Each motor has two connector receptacles that must be sealed against splashes where they sit on painted aluminium castings, so 12,000 seals are needed a year. From the receptacle's centre, its flange is 38.1 mm square, with four M3 screws at the corners of a 29.4 mm square, and a round tail 25.4 mm across passes down through the joint. One casting has a round well of 32 mm below, the other a square well of 34 mm with bosses round the screws; both offer a face at least 39 mm square. Each screw pulls with about 1 kN. The joint sees 0 to 40 °C air, warmth from the motor and some oil.

One shape should serve both castings, so I take the outline from the receptacle and not from the wells. A 39 mm square stands about 0.5 mm out all round the flange, and so covers it even when it is laid on slightly off centre. The 31 mm round opening clears the tail by 2.8 mm and just covers the edge of the round well.

Nitrile rubber stands oil and this temperature. The screws are tightened until the 1 mm sheet is squeezed to 0.8 mm, by a fifth. That takes up the unevenness of cast and painted faces.

Holes of 3.2 mm let the M3 screws pass and hold the gasket in place. A steel-rule die cuts outline, opening and holes in one stroke.

The model, in CadQuery:

```python
"""Shell gasket."""

import cadquery as cq

GASKET_T = 1
GASKET_HOLE = 3.2
SHELL_HOLES = 29.4
SHELL_GASKET_W, SHELL_GASKET_BORE = 39, 31


def square_of(half):
    return [(half, half), (-half, half), (-half, -half), (half, -half)]


SHELL_SCREWS = square_of(SHELL_HOLES / 2)

result = (
    cq.Workplane("XY")
    .rect(SHELL_GASKET_W, SHELL_GASKET_W)
    .extrude(GASKET_T)
    .edges("|Z")
    .fillet(4)
    .cut(cq.Workplane("XY").circle(SHELL_GASKET_BORE / 2).extrude(GASKET_T))
    .cut(
        cq.Workplane("XY")
        .pushPoints(SHELL_SCREWS)
        .circle(GASKET_HOLE / 2)
        .extrude(GASKET_T)
    )
)
```
